The focused beam of a laser welding head has to leave through the middle of a narrow nozzle. To centre it, the focusing lens is shifted sideways in its housing, and this part carries the lens while it moves.

- Housing: a round room 39 mm across and 28 mm deep, open at the top, with a 22 mm beam hole in its floor.
- Four M4 set screws, 90° apart, push inward 17 mm above the floor.
- Lens: 30 mm across, 4 mm thick at its rim, flat side down, 3 mm above the floor.
- An O-ring and a spacer ring just under 30 mm across lie on the lens. The block above presses them down at the room's upper edge.
- Shift: at least 1.2 mm each way.
- Clean, dry and warm. 400 a year.

This is a cup that slides on the housing's floor. With 36 mm outside it has 1.5 mm of way in every direction. With a 30 mm bore for the lens, 3 mm of wall remain. The set screws press on that wall at a height where the spacer stands behind it, so it doesn't dent inward.

The floor is 3 mm thick with a 24 mm opening. That leaves a ledge 3 mm wide under the lens's rim.

The cup is 27.5 mm high in a room of 28 mm. The half millimetre matters: the block above then presses on the spacer and not on the cup, and the O-ring's spring alone holds lens and cup down. The screws can still shift them. A small cone at the mouth leads the lens in.

It is turned from 6061 tube, with the bore and the ledge cut in line, and anodised so that no metal dust reaches the lens.

The model, in FreeCAD:

```python
"""Lens cell. z = 0 is the ledge that the lens lies on, 3 mm above the housing's floor."""

import FreeCAD as App
import Part
from FreeCAD import Vector

BEAM_D = 22
LENS_D = 30
LENS_SEAT = 25
CELL_D = 36
CELL_FLOOR = 3
LENS_CELL = [(BEAM_D + 2, -CELL_FLOOR), (CELL_D, -CELL_FLOOR), (CELL_D, LENS_SEAT - 0.5), (LENS_D + 1, LENS_SEAT - 0.5), (LENS_D, LENS_SEAT - 1), (LENS_D, 0), (BEAM_D + 2, 0)]

points = [Vector(d / 2, 0, z) for d, z in LENS_CELL]
section = Part.Face(Part.makePolygon(points + points[:1]))

result = section.revolve(Vector(0, 0, 0), Vector(0, 0, 1), 360)
Part.show(result)
```
